A shaft is needed to carry a robot's side brush and turn it at 136 rpm, with 0.06 N m in use and 0.3 N m when jammed. Distances run from the gear case's joint face toward the brush. Two plain bushes with 4 mm bores lie from −11 to −6 and from 6 to 11. A plastic gear with a 4.52 mm bore sits from 1.9 to 5.8 and must neither turn nor slip along the shaft. A felt ring with a 3.6 mm bore wipes the shaft from 11 to 13.

The brush pushes on by hand from below. Its hexagonal socket, 3.34 mm across flats, runs from 13.8 to 21.8, where a magnet in the brush must hold on to the shaft's end. Hair, grit and damp reach the lower end. The yearly need is 100,000.

The magnet asks for a magnetic steel, and 100,000 stepped pins a year suit cold heading, which forms the steps and the hexagon with little waste. The steel is C10C, with a nickel finish against damp.

The journals are 3.95 mm for the 4 mm bushes. Between them a 5.6 mm collar ends at 1.9 and is the stop for the gear. The gear's seat is 4.6 mm, 0.08 mm over the bore, and knurled so that torque does not rest on the press fit alone. The sloping ends of collar and seat, which run out at −5.9 and 5.9, keep the shaft between the two bushes with about 0.2 mm of end play; they meet the edges of the bores before the gear's face at 5.8 can touch.

The lower end is a hexagon 3.3 mm across flats, which slides into the socket with 0.04 mm to spare and needs no screw. It is the thinnest section: a jam gives 16 × 300/(π × 3.3³) = 43 MPa of shear, well within the steel. A flat end at 21.8 meets the magnet.

The model, in build123d:

```python
"""Brush shaft."""

import math
from build123d import *

OUTPUT_Z = 1.9
JOURNAL, SEAT_D, SHOULDER_D, SEAT_HALF, SHAFT_START = 3.95, 4.6, 5.6, 5.8, -11.5
HUB_SEAT_D = 3.8
HEX_AF, HEX_SEAT = 3.3, (13.5, 21.8)


def polar(r, angle, about=(0, 0)):
    return about[0] + r * math.cos(math.radians(angle)), about[1] + r * math.sin(math.radians(angle))


def circles(places, d):
    """One circle at each place; they stay apart even where they overlap."""
    with BuildSketch() as sketch:
        Circle(d / 2)
    return [Pos(*place) * sketch.face() for place in places]


def circle(d, x=0, y=0):
    return circles([(x, y)], d)[0]


def outline(corners):
    """A closed outline through corners (x, y) or (x, y, radius)."""
    area = sum(a[0] * b[1] - b[0] * a[1] for a, b in zip(corners, [*corners[1:], corners[0]]))
    with BuildSketch() as sketch:
        Polygon(*[c[:2] for c in corners[::1 if area > 0 else -1]], align=None)
        for x, y, r in (c for c in corners if len(c) > 2 and c[2]):
            fillet(sketch.vertices().sort_by_distance((x, y, 0))[0], r)
    return sketch.face()


def pad(sketches, z0, z1, draft=0, mode=Mode.ADD):
    """Moves sketches drawn at z = 0 to z0 and extrudes them to z1, narrowing by the draft."""
    neutral, solids = Plane((0, 0, z0), z_dir=(0, 0, z1 - z0)), []
    for sketch in sketches if isinstance(sketches, list) else [sketches]:
        solid = extrude(Pos(0, 0, z0) * sketch, abs(z1 - z0), dir=neutral.z_dir, mode=Mode.PRIVATE).solid()
        solids.append(solid.draft([side for side in solid.faces() if abs(side.normal_at().Z) < 0.5], neutral, draft) if draft else solid)
    add(solids, mode=mode)


def pocket(sketches, z0, z1, draft=0):
    pad(sketches, z0, z1, draft, Mode.SUBTRACT)


def spin(corners, mode=Mode.ADD):
    """Revolves a half section with corners (r, z) or (r, z, radius) about z."""
    return revolve(Plane.XZ * outline(corners), Axis.Z, mode=mode)


def shaft_section(end_d, end):
    """Half section (r, z): journal, shoulder, knurled gear seat, journal, then the end that drives."""
    journal, shoulder, seat, r = JOURNAL / 2, SHOULDER_D / 2, SEAT_D / 2, end_d / 2
    return [(0, SHAFT_START), (journal - 0.3, SHAFT_START), (journal, SHAFT_START + 0.4), (journal, -SEAT_HALF - 0.1), (shoulder, 0.5 - SEAT_HALF), (shoulder, OUTPUT_Z), (seat, OUTPUT_Z),
            (seat, SEAT_HALF - 0.2), (journal, SEAT_HALF + 0.1), (journal, end[0] - 0.3), (r, end[0]), (r, end[1] - 0.6), (r - 0.4, end[1]), (0, end[1])]


def hexagon(across):
    return outline([polar(across / math.sqrt(3), 60 * k) for k in range(6)])


with BuildPart() as shaft:
    spin(shaft_section(HUB_SEAT_D, HEX_SEAT))
    with BuildPart(mode=Mode.SUBTRACT):
        pad(circle(SEAT_D), *HEX_SEAT)
        pocket(hexagon(HEX_AF), *HEX_SEAT)

result = shaft.part
```
